Once a breaker's closing springs are charged, the dog that drives their shaft must be lifted out of its sprocket. A fixed roller above the shaft does it. This part holds the roller.

Datum: the charging shaft's axis, with x along it from the breaker's middle.

- Roller: a 16 mm cam follower, its axis 62 mm straight above the shaft. Its 6 mm stud is 16 mm long, the last 8 mm threaded for a nut 5.2 mm thick. The roller's shoulder sits at x 106.
- Dog: turns between x 107 and 117.
- Drive wheel: x 90.5 to 106.5, sweeping a radius of 51 mm.
- Frame roof: underside 81 mm above the axis.

At the latching point, 10° past dead centre, the springs can push the dog sideways against the roller with about 2 × 14.6 N/mm × 76 mm × 25 mm × sin 10° / 62 mm = 155 N. Expect 20,000 operations. Quantity: 2,000 yearly.

The roller must hang at a fixed point between a turning wheel and a turning dog, so a short flat lug under the roof is enough. It is laser-cut from 8 mm S235, reamed for the stud and welded to the roof.

The 8 mm thickness takes up the plain half of the stud and leaves the threaded half for the nut. The lug's face at x 106 stays 1 mm clear of the dog.

The lug is 16 mm wide and ends in a full round of 8 mm radius about the hole. That leaves 5 mm of steel round the stud, and the tip stops 54 mm from the shaft's axis, 3 mm outside the wheel's sweep.

Bending at the roof is small: 155 N × 19 mm / (8 × 16² / 6) = 9 MPa. The stud's seat is masked when the frame is powder-coated.

The part in FreeCAD (millimetres):

```python
"""Dog lug. The origin lies on the charging shaft's axis, in the middle of the lug's thickness: x = 0 here is x 102 from the breaker's middle. z points up."""

import FreeCAD as App
import Part
from FreeCAD import Vector

FRAME_T = 4
TOP_Z = 485
UNDER_TOP = TOP_Z - FRAME_T
CAM = (95, 400)
LUG_REACH = 62
LUG_T = 8
STUD_D = 6

top, r = UNDER_TOP - CAM[1], 8
x = -LUG_T / 2
outline = Part.Wire([
    Part.makePolygon([
        Vector(x, -r, LUG_REACH),
        Vector(x, -r, top),
        Vector(x, r, top),
        Vector(x, r, LUG_REACH),
    ]).Edges[i] for i in range(3)
] + [
    Part.Arc(
        Vector(x, r, LUG_REACH),
        Vector(x, 0, LUG_REACH - r),
        Vector(x, -r, LUG_REACH),
    ).toShape()
])
lug = Part.Face(outline).extrude(Vector(LUG_T, 0, 0))
hole = Part.makeCylinder(STUD_D / 2, LUG_T + 2, Vector(x - 1, 0, LUG_REACH), Vector(1, 0, 0))

result = lug.cut(hole)
Part.show(result)
```
